Our drone's spray pump hangs under its plastic tank, but the pump's feet don't match the threaded inserts in the tank. Bridge the two.

Datum: the middle of the four inserts, x across the craft, y to the rear.
- Tank: M4 inserts at x = ±41 and y = ±23, in a flat pad. The flat is 100 mm wide and reaches from y = −30.2 to +41; in front of it the tank slopes down at 14°. A shallow recess, about 55 mm wide at its mouth, runs along the middle of the flat.
- Pump: feet 4 mm thick, with four 3.4 mm holes at x = ±34 and y = ±11. They lie flat against the underside of your part.

The pump weighs 0.33 kg. A hard landing triples that, to about 10 N. It shakes when running, and leaks of pesticide and fertiliser will drip on the joint. The depot must be able to take the pump down from below. 400 a year.

Both neighbours are flat and parallel, so a flat plate does it. I laser cut it from stainless 304, which needs no coating that a leak could creep under.

Since the plate lies against the tank, the pump's screws must not stand proud on top. Their four holes are countersunk for M3 heads, which are 1.9 mm deep. That sets the thickness: 3.04 mm leaves over a millimetre of straight hole below the cone. The pump's screws point down through the feet into nuts. The four M4 screws are driven from below, so plate and pump come off together.

The body is 92 × 50 mm. Round ears of 7 mm radius surround the M4 holes and bring it to 96 × 60 mm, just inside the flat pad: the front ears stop 0.2 mm short of the slope. That is too little: the M4 holes alone let the plate shift by 0.25 mm, a moulded tank varies by more, and an ear on the slope would hold the plate off the pad. The ears must shrink to 5 mm radius, which leaves 2.2 mm to the slope and 2.75 mm of steel round each hole. With only 10 N to carry, the middle can go: a 52 × 36 mm opening saves weight. A slot 30 × 5 mm lies between the ears on each side.

The model, in CadQuery:

```python
"""Pump bracket. z = 0 on its underside. The constants give y and z in the craft's frame, where the datum lies at y = 77."""

import cadquery as cq

CLEAR = {3: 3.4, 4: 4.5, 5: 5.5}
SINK = {3: 6.72, 4: 8.96}  # heads to ISO 10642
PUMP_PAD_Z = 173.5
PUMP_INSERTS = [(x, y, PUMP_PAD_Z) for x in (-41, 41) for y in (54, 100)]
PUMP_PLATE, PUMP_PLATE_Y, PUMP_EAR_R = (92, 50, 3.04), 77, 7
PUMP_SCREWS = [(x, y) for x in (-34, 34) for y in (66, 88)]

PUMP_STUDS = [(x, y - PUMP_PLATE_Y) for x, y in PUMP_SCREWS]
ears = [(x, y - PUMP_PLATE_Y) for x, y, _ in PUMP_INSERTS]

wide, long, thick = PUMP_PLATE
window = (
    cq.Workplane("XY")
    .box(wide - 40, long - 14, thick, centered=(True, True, False))
    .edges("|Z")
    .fillet(5)
)

result = (
    cq.Workplane("XY")
    .box(wide, long, thick, centered=(True, True, False))
    .pushPoints(ears)
    .circle(PUMP_EAR_R)
    .extrude(thick)
    .cut(window)
    .faces(">Z")
    .workplane(origin=(0, 0, thick))
    .pushPoints([(x, 0) for x, _, _ in PUMP_INSERTS[::2]])
    .slot2D(30, 5, 90)
    .cutThruAll()
    .pushPoints(ears)
    .hole(CLEAR[4])
    .pushPoints(PUMP_STUDS)
    .cskHole(CLEAR[3], SINK[3], 90)
)
```
